The upper eye of a small gas spring has to pivot on the inner face of a crawler's lift bar. The eye has a 6.1 mm hole, is 12 mm in outside diameter and 6 mm thick, and lies flat beside the bar. An M4 × 16 screw comes through the bar from outside and leaves 8 mm of thread standing out of the inner face. The camera carrier passes as close as 13 mm from that face. The spring pushes with 80 N at all times, while the eye swings slowly as the bar rises. The pivot is open to sewage, and a fitter must be able to take it apart with hand tools. The yearly number is 400.

With only 13 mm beside the bar, a bolt head and nut inside the eye would crowd the carrier. I make the journal itself the nut: a headed sleeve, tapped M4 right through, that the screw pulls against the bar.

The journal is 5.95 mm in diameter and 6.4 mm long, so the 6 mm eye keeps 0.4 mm of side play when the sleeve is tight. The head is 10 mm in diameter and 3 mm thick, and retains the eye. Two flats, 8 mm apart, take a spanner. The whole piece stands 9.4 mm from the bar.

The wall round the thread is about 1 mm. The spring's 80 N acts 3.2 mm from the bar, which bends this ring with 0.26 N·m and gives about 16 MPa. It is turned from 303 stainless bar, which cuts freely and stands the sewage.

CAD program (OpenSCAD, mm):

```openscad
// Strut sleeve. z runs outward from the crawler's centre plane; the bar's inner face is at z = 58.

$fn = 96;

RUN = 0.05;
LEAD = 0.2;  // lead-in chamfer
BAR_OUT = 68;
REAR_BAR_T = 10;
PIN_D = 10;
STRUT_Y = 55;
STRUT_EYE = [6.1, 12, 6];

eye = STRUT_Y - STRUT_EYE[2] / 2 - 0.4;
eps = 0.01;

// Round stock from z through two steps of [diameter, where it ends], its outside corners chamfered.
module shaft(z, foot, neck, lead = LEAD) {
    r1 = foot[0] / 2;
    r2 = neck[0] / 2;
    rotate_extrude()
        polygon([
            [0, z],
            [r1 - lead, z],
            [r1, z + lead],
            [r1, foot[1] - lead],
            [r1 - lead, foot[1]],
            [r2, foot[1]],
            [r2, neck[1] - lead],
            [r2 - lead, neck[1]],
            [0, neck[1]]
        ]);
}

module drill(z, d, depth) {
    translate([0, 0, z - eps])
        cylinder(d = d, h = depth + eps);
}

module flats(across, z0, z1, angles = [0, 180]) {
    for (angle = angles)
        rotate([0, 0, angle])
            translate([across / 2, -20, z0 - eps])
                cube([10, 40, z1 - z0 + 2 * eps]);
}

difference() {
    shaft(eye - 3, [PIN_D, eye], [6 - RUN, BAR_OUT - REAR_BAR_T]);
    drill(eye - 3, 4, 10);  // M4
    flats(8, eye - 3, eye);
}
```
